A stack of vapour jets stands in a diffusion pump's boiler, held down by one central tie rod. This part anchors the rod to the floor. Heights are from the floor.
- Floor: flat stainless plate. It is a vacuum wall, so the anchor may not pierce it.
- Rod: M8, upright on the pump's axis, its lower end 15 mm up. It must screw out by hand tools.
- A jam nut, 13 mm across flats, locks the rod at 30 mm.
- Pull: a spring at the rod's top gives 65 N cold and about 75 N hot.
- Surroundings: silicone oil, 20 mm deep, at about 245 °C, in vacuum. No space may be shut off from the boiler.
- Yearly number: 200.

The floor must stay whole, so the rod screws into a post that is welded on top of it. The post is turned from stainless 304, like the floor, and measures Ø20 × 30 mm. The diameter gives the jam nut, 15 mm across its corners, a full seat.

The load is small: 75 N on the rod's 37 mm² is 2 N/mm². The M8 thread is 18 mm deep and holds 15 mm of rod, so the rod stops short of the thread's end.

A 6.8 mm hole runs through the whole post, which makes it easy to drill and tap. Once the post is welded down, however, the floor closes that hole and the rod closes its top. The space between would leak air slowly into the vacuum. A 3 mm cross hole, 6 mm above the floor, opens it to the boiler.

CAD program (build123d, mm):

```python
"""Rod coupling."""

from build123d import *

COUPLING_D, COUPLING_L, COUPLING_THREAD, VENT_D, VENT_Z = 20, 30, 18, 3, 6
ROD_D = 8
CHAMFER = 0.5
UP, DOWN = (Align.CENTER, Align.CENTER, Align.MIN), (Align.CENTER, Align.CENTER, Align.MAX)


def boss(d, length, hole, depth, core=0, core_depth=0):
    """A round piece with its tapped face at z = 0, standing below it."""
    with BuildPart() as part:
        Cylinder(d / 2, length, align=DOWN)
        chamfer(part.edges().sort_by(Axis.Z)[-1], CHAMFER)
        Hole(hole / 2, depth)
        if core:
            Hole(core / 2, core_depth)
    return part.part


with BuildPart() as part:
    add(boss(COUPLING_D, COUPLING_L, ROD_D, COUPLING_THREAD, 6.8, COUPLING_L))
    with Locations(Plane((0, 0, VENT_Z - COUPLING_L), z_dir=(1, 0, 0))):
        Cylinder(VENT_D / 2, COUPLING_D, align=UP, mode=Mode.SUBTRACT)

result = part.part
```
